Around a bed actuator's rod stands a tube that stops the drive nut from turning (9 N m) and shifts up to 7 mm each way to work the limit switches with its rear edge. From that edge, a 1.2 mm circlip for a 29 mm bore is needed with its front face at 5 mm, a 1.5 mm snap ring for a 33 mm shaft centred at 88 mm, where springs press with up to 470 N, and two housing keys, 4 mm wide and 16 mm long, centred at 142 mm and reaching in to 14.9 mm radius; at 261 mm an M30x1 guide bush seats, 47 mm long, with a 29 × 1 mm O-ring. The nut's head is 28.6 mm across with six 3.4 mm grooves down to 12.8 mm radius, the housing's seal fits 33 mm, the front is exposed to splashes, and 20,000 are built a year.

The nut needs a guide along nearly the whole tube, which would be slow to machine. Extruded 6063-T6 brings it with the profile: 33 mm outside, 29 mm bore, and six ribs 3 mm wide and 1.5 mm high. The tube carries torque and spring force but not the bed's load, so a 2 mm aluminium wall is enough and saves mass.

After sawing to 261 mm, the ribs are bored away at both ends, for the circlip at the rear and the guide bush in front. The mouth gets an M30x1 thread behind a smooth 30.5 mm bore, 3 mm deep, for the O-ring.

Two opposite slots, 4.3 × 30 mm, take the keys: 30 − 16 leaves 7 mm of travel each way. They lie between ribs. A slope 2 mm long and 1.5 mm high at the rear edge lifts the switch levers gently. Black anodising protects the visible front.

The part in FreeCAD (millimetres):

```python
"""Outer tube."""

import FreeCAD as App
import Part
from FreeCAD import Vector

TUBE_D = 33
TUBE_END = 373
CAP_D = 34
TUBE_X = 112
TUBE_BORE = 29
TUBE_BORED = 29.1
TRIP = 3.5
FLOAT = 7
RAMP_L = 2
RAMP_H = 1.5
GUIDES, GUIDE_W, GUIDE_D = 6, 3, 26  # ribs that keep the nut from turning
KEY_X = 254
KEY_L = 16
KEY_W = 4
CLIP_Z, CLIP_T, CLIP_D = 3.8, 1.2, 30.4  # DIN 472 groove
RING_X = 200
RING_T = 1.5
RING_GROOVE = 31.3
BUSH_THREAD = 30
BUSH_THREAD_L = 26
CAP_GLAND_D = 30.5
CAP_GLAND_H = 3
TUBE_L, KEY_SLOT = TUBE_END - TUBE_X, (KEY_L + 2 * FLOAT, KEY_W + 0.3)
RING_Z = RING_X - RING_T / 2 - TUBE_X
STROKE = 200
ROD_IN = -45
NUT_HEAD = 16
NUT_X = TUBE_X + CLIP_Z + CLIP_T - TRIP - ROD_IN
ROD_X, ROD_OUT = NUT_X + NUT_HEAD, ROD_IN + STROKE
BUSH_L = TUBE_END + TRIP - ROD_X - ROD_OUT


def cylinder(d, start, end):
    """A round about Z between two heights."""
    return Part.makeCylinder(d / 2, end - start, Vector(0, 0, start))


def cone(d1, d2, start, end):
    """A taper about Z, from diameter d1 at start to d2 at end."""
    return Part.makeCone(d1 / 2, d2 / 2, end - start, Vector(0, 0, start))


def guide_bore():
    """The bore, less the guide ribs that stand in it."""
    rib = Part.makeBox(2.5, GUIDE_W, TUBE_L, Vector(GUIDE_D / 2, -GUIDE_W / 2, 0))
    rib = rib.makeFillet(0.4, [e for e in rib.Edges if abs(e.Length - TUBE_L) < 0.01])
    bore = cylinder(TUBE_BORE, 0, TUBE_L)
    for i in range(GUIDES):
        bore = bore.cut(rib.rotated(Vector(0, 0, 0), Vector(0, 0, 1), 30 + i * 360 / GUIDES))
    return bore


def key_slot():
    """The slot for the key, along Z and through both walls."""
    length, width = KEY_SLOT
    r = width / 2
    z = KEY_X - TUBE_X
    low, high = z - length / 2 + r, z + length / 2 - r
    x = -TUBE_D
    a, b = Vector(x, -r, low), Vector(x, r, low)
    c, d = Vector(x, r, high), Vector(x, -r, high)
    outline = Part.Wire([
        Part.Arc(a, Vector(x, 0, low - r), b).toShape(),
        Part.LineSegment(b, c).toShape(),
        Part.Arc(c, Vector(x, 0, high + r), d).toShape(),
        Part.LineSegment(d, a).toShape(),
    ])
    return Part.Face(outline).extrude(Vector(2 * TUBE_D, 0, 0))


clip_end = CLIP_Z + CLIP_T
ring_end = RING_Z + RING_T + 0.1

tube = cone(TUBE_D - 2 * RAMP_H, TUBE_D, 0, RAMP_L).multiFuse([
    cylinder(TUBE_D, RAMP_L, TUBE_L - 0.6),
    cone(TUBE_D, TUBE_D - 0.6, TUBE_L - 0.6, TUBE_L),
])
for cutter in [
    guide_bore(),
    cylinder(CAP_D, RING_Z, ring_end).cut(cylinder(RING_GROOVE, RING_Z, ring_end)),
    cylinder(TUBE_BORED, 0, clip_end),
    cylinder(CLIP_D, CLIP_Z - 0.1, clip_end),
    cylinder(TUBE_BORED, TUBE_L - BUSH_L - 0.5, TUBE_L),
    cylinder(BUSH_THREAD, TUBE_L - BUSH_THREAD_L - 2, TUBE_L),
    cylinder(CAP_GLAND_D, TUBE_L - CAP_GLAND_H, TUBE_L),
    cone(CAP_GLAND_D, CAP_GLAND_D + 0.5, TUBE_L - 0.7, TUBE_L),
    key_slot(),
]:
    tube = tube.cut(cutter)

result = tube.removeSplitter()
Part.show(result)
```
